The palm squeezes this piece to push a rod 12 mm forward through a wand's handle. Positions are for the squeezed state, in mm from the handle's mouth, x forward along the rod's axis and y up. The trigger turns on two 5.7 mm pegs at (-93, -109), whose ends stand 16 mm apart. Two 8 mm pegs at (-77, -19), also 16 mm apart, must end its squeeze. At rest the rod has its own stop, which may shift by 1 mm, and the trigger must not get there first. The rod carries a cross pin on each side, 4 mm thick and 23 mm over both tips, at (-78, 0); pins and rod move only along x. A 10 mm flange between the pins and an 8.7 mm spring ahead of it need free room. The opening in the handle is 22.6 mm wide. The pins resist with up to 9.8 N; a hard grip works on the trigger like 150 N at their height. We need 100,000 a year, and the rod must hook in without tools.

I make it an ABS channel, 22 mm wide, with 2 mm walls: a rounded back for the palm and two cheeks that carry every hole. It is parted along its spine, so holes and slots lie along the pull, and one side core forms the channel, which widens toward the front.

From pivot to rod is 109 mm, so the 12 mm stroke takes 6.3°. The pins' distance from the pivot changes by about 1 mm on the way, so they ride in upright slots 4.3 mm wide. Each slot turns forward at its foot, 6.5 mm down, and runs out of the cheek's edge. The pins hook in there and are lifted; once the trigger is on its pivot they can't drop far enough to leave.

The stop slots are arcs about the pivot. One end meets the pegs when squeezed; the other runs on 0.8° past rest, or 1.5 mm at the rod. A hard grip puts about 90 N on each cheek there, and 90 / (8 × 2) = 5.6 MPa is a light bearing load.

The model, in FreeCAD:

```python
"""Trigger."""

from math import asin, atan2, cos, degrees, radians, sin, tan

import FreeCAD as App
import Part
from FreeCAD import Vector

WALL, DRAFT, PLAY = 2, 1.5, 0.3
EDGE_R = 6.5
BACK = [(-15, 13, 8), (-86, 10.5, 8), (-97, -8, 20), (-88, -33, 20), (-118, -86, 60), (-113, -119.5, 8), (-15, -122, 8)]
CHEEK = [(-125, 20), (-125, -126), (-100, -126), (-97, -116), (-90, -116), (-86, -112), (-86, -85), (-57, -24), (-57, -10),
         (-70, 6), (-70, 20)]
TRIGGER_W = 22
PIVOT = Vector(-93, -109, 0)
PEG_HOLE_D = 6
STOP, STOP_D, STOP_SPARE = Vector(-77, -19, 0), 8, 0.8  # a peg of each shell, and degrees that its slot runs on past rest
PIN_X, PIN_D, PIN_ENTRY, STROKE = -78, 4, -6.5, 12  # the rod end's two pins, and the y at which they are hooked in
ARM = Vector(PIN_X - STROKE, 0, 0) - PIVOT
SWING = degrees(asin((PIN_X - PIVOT.x) / ARM.Length) - atan2(ARM.x, ARM.y))
UP = Vector(0, 0, 1)
HOLLOW_R = 0.005  # the least radius of a hollow corner


def outline(corners, inset, z):
    """A wire with rounded corners at this height, so far inside a counterclockwise outline."""
    arcs = []
    for i, (x, y, radius) in enumerate(corners):
        before, after = corners[i - 1], corners[(i + 1) % len(corners)]
        n1 = Vector(before[1] - y, x - before[0], 0).normalize()
        n2 = Vector(y - after[1], after[0] - x, 0).normalize()
        # negative in a hollow corner; a sharp outer corner stays sharp
        r = max(radius, inset) if n1.cross(n2).z > 0 else -max(radius, HOLLOW_R)
        centre = Vector(x, y, z) + (n1 + n2) * (r / (1 + n1.dot(n2)))
        n = (n1 + n2).normalize()
        arcs.append((centre - n1 * (r - inset), centre - n * (r - inset), centre - n2 * (r - inset)))
    edges = []
    for i, (first, mid, last) in enumerate(arcs):
        if (last - first).Length > 1e-6:
            edges.append(Part.Arc(first, mid, last).toShape())
        edges.append(Part.LineSegment(last, arcs[(i + 1) % len(arcs)][0]).toShape())
    return Part.Wire(edges)


def drafted(corners, height, inset=0):
    """A solid that stands on the outline, or on what lies so far inside it, and narrows upward."""
    low = outline(corners, inset, 0)
    high = outline(corners, inset + height * tan(radians(DRAFT)), height)
    return Part.makeLoft([low, high], True, True)


def back(inset=0):
    """Half of the trigger's solid form, or of the channel in it, which widens toward the front."""
    form = drafted(BACK, TRIGGER_W / 2, inset)
    if inset:
        top = Part.makeBox(300, 300, TRIGGER_W, Vector(-150, -150, 0))
        top.rotate(Vector(0, 0, 0), Vector(0, 1, 0), -0.6)
        top.translate(Vector(PIN_X, 0, TRIGGER_W / 2 - inset))
        form = form.cut(top)
    top_face = max(form.Faces, key=lambda f: f.CenterOfMass.z)
    return form.makeFillet(EDGE_R - inset, top_face.Edges)


def around_pivot(radius, angle):
    """A point at this distance and angle from the pivot."""
    return PIVOT + Vector(cos(radians(angle)), sin(radians(angle)), 0) * radius


def prism(edges):
    """A closed chain of edges, extruded through half of the trigger."""
    return Part.Face(Part.Wire([e.toShape() for e in edges])).extrude(UP * TRIGGER_W)


def straight_slot(a, b, width):
    """A slot whose round ends are centred on these two points."""
    along = (b - a).normalize() * (width / 2)
    across = UP.cross(along)
    return prism([
        Part.LineSegment(a - across, b - across),
        Part.Arc(b - across, b + along, b + across),
        Part.LineSegment(b + across, a + across),
        Part.Arc(a + across, a - along, a - across),
    ])


reach = STOP - PIVOT
slot_w = STOP_D + PLAY
outer, inner = reach.Length + slot_w / 2, reach.Length - slot_w / 2
start = degrees(atan2(reach.y, reach.x))
end = start - SWING - STOP_SPARE
middle = (start + end) / 2

peg_hole = Part.makeCylinder(PEG_HOLE_D / 2, TRIGGER_W, PIVOT)

# the rear end of this slot meets the stop peg and ends the squeeze
start_tip = around_pivot(reach.Length, start) + Vector(-sin(radians(start)), cos(radians(start)), 0) * (slot_w / 2)
end_tip = around_pivot(reach.Length, end) + Vector(sin(radians(end)), -cos(radians(end)), 0) * (slot_w / 2)
stop_slot = prism([
    Part.Arc(around_pivot(outer, start), around_pivot(outer, middle), around_pivot(outer, end)),
    Part.Arc(around_pivot(outer, end), end_tip, around_pivot(inner, end)),
    Part.Arc(around_pivot(inner, end), around_pivot(inner, middle), around_pivot(inner, start)),
    Part.Arc(around_pivot(inner, start), start_tip, around_pivot(outer, start)),
])

# the rod end is hooked in from the front and lifted; on its pivot, the trigger can't let it out again
pin_w = PIN_D + PLAY
lift_slot = straight_slot(Vector(PIN_X, PIN_ENTRY, 0), Vector(PIN_X, 0.5, 0), pin_w)
entry_slot = straight_slot(Vector(PIN_X, PIN_ENTRY, 0), Vector(PIN_X + 25, PIN_ENTRY, 0), pin_w)

trigger = drafted([(x, y, 0) for x, y in CHEEK], TRIGGER_W).common(back())
for tool in (back(WALL), peg_hole, stop_slot, lift_slot, entry_slot):
    trigger = trigger.cut(tool)
trigger = trigger.fuse(trigger.mirror(Vector(0, 0, 0), UP))

result = trigger
Part.show(result)
```
